Background: a welded cabinet with mains electrics below and conveyors above needs its two ends closed for good.

Requirements:
- It goes on the outside of a frame end measuring 680 mm deep and 1,038 mm high.
- The frame is 40 mm square steel tube on all four sides, with outer corners rounded to 4 mm. The opening inside is 600 by 958 mm.
- No door, cable or switch passes through this end.
- It keeps out fingers and dust, stands up to being leaned on, and stiffens the frame against racking.
- It is painted together with the frame, for indoor use.
- 240 a year.

Nothing has to open or pass through, so this is a flat sheet welded on: 672 by 1,030 mm of DC01, 1.5 mm thick, laser-cut. Welded round its edge it works as a shear panel, which is why the frame end needs no diagonal.

It stops 4 mm short of the frame's outline on every side. That is where the tubes' rounded corners end and their flat faces begin, so the sheet lies flat to its edge and the weld has the tube's corner beside it to run in.

There are no folds. The tubes already support all four edges, and a flange would only get in the way of the weld. The corners are rounded by 2 mm to take off the points. Coating follows on the finished frame.

CAD program (OpenSCAD, mm):

```openscad
// Cabinet side.

$fn = 96;

SHEET = 1.5;
CABINET_Y = [1720, 2400];
CABINET_LOW = 130;
FRAME_TOP = 1168;
GAP = 4;
CORNER_R = 2;

module cabinet_side() {
    rotate([90, 0, 90])
        linear_extrude(SHEET, center = true)
            offset(r = CORNER_R)
                offset(delta = -CORNER_R)
                    translate([CABINET_Y[0] + GAP, CABINET_LOW + GAP])
                        square([CABINET_Y[1] - CABINET_Y[0] - 2 * GAP, FRAME_TOP - CABINET_LOW - 2 * GAP]);
}

cabinet_side();
```
